- Carries 100 poker chips in a wooden box and keeps four rows apart, even when the shut box is turned over.
- Chips: 38 mm across, 3 mm thick, on edge, 25 to a row. The rows lie side by side along the box.
- Heights are from the table. The room is 157 mm long between the end walls and 78 mm wide between the sides.
- Each end wall has a groove across its full width, 4.2 mm deep, from 11.5 to 16.2 mm up.
- The cover's underside is at 43.5 mm, or 44 mm when lifted by its play. Chips must clear it by at least 1 mm, and none may jam under it.
- The sides are 31 mm high; about 10 mm of chip should show above them.
- Load: 0.3 kg of chips. Dry rooms, wood at 6 to 10% moisture.
- The underside must not rub on the table.
- 5,000 a year.

The floor is glued between both sides, so it mustn't swell. Solid maple 78 mm wide could move by about 1 mm, so I use 15 mm plywood, sawn and then routed.

A tongue 4.5 mm thick and 4 mm long at each end fits the wall grooves with 0.2 mm for glue. It is cut from below and so measured from the top face. That face sits 16 mm up, and the underside clears the table by 1 mm.

Four round seats, 38.8 mm in diameter at 38.5 mm pitch, run right through, so a round cutter can make them. They are 12 mm deep, leaving 3 mm of wood below and lands 2.6 mm wide between. The chips then reach 42 mm, 1.5 mm under the cover.

The depth also stops jamming: a chip on the seat's edge meets the cover at about 63 degrees and locks only above a friction of 0.6. At 6 mm deep, 0.37 would do it.

The part in FreeCAD (millimetres):

```python
"""Floor. z = 0 is its underside, 1 mm above the table."""

import FreeCAD as App
import Part
from FreeCAD import Vector

CHIP_D = 38
ROW_COLOURS = ["Red", "White", "White", "Blue"]
ROW_PITCH = 38.5
LENGTH, WIDTH = 192, 113
WALL = 17.5  # 11/16 in planed strip
ROOM_L, ROOM_W = LENGTH - 2 * WALL, WIDTH - 2 * WALL
FLOOR_T = 15
SEAT_DEPTH = 12  # so deep that no chip can roll up its edge and wedge under the cover
SEAT_D = CHIP_D + 0.8  # takes the 1 1/2 in chip
TENON_T = 4.5
TENON_L = 4
ROW_X = [(i - (len(ROW_COLOURS) - 1) / 2) * ROW_PITCH for i in range(len(ROW_COLOURS))]

floor = Part.makeBox(ROOM_L, ROOM_W, FLOOR_T, Vector(-ROOM_L / 2, -ROOM_W / 2, 0))
tenons = Part.makeBox(
    ROOM_L + 2 * TENON_L,
    ROOM_W,
    TENON_T,
    Vector(-ROOM_L / 2 - TENON_L, -ROOM_W / 2, FLOOR_T - TENON_T),
)
floor = floor.fuse(tenons).removeSplitter()

for x in ROW_X:
    seat = Part.makeCylinder(
        SEAT_D / 2,
        ROOM_W,
        Vector(x, -ROOM_W / 2, FLOOR_T - SEAT_DEPTH + SEAT_D / 2),
        Vector(0, 1, 0),
    )
    floor = floor.cut(seat)

result = floor
Part.show(result)
```
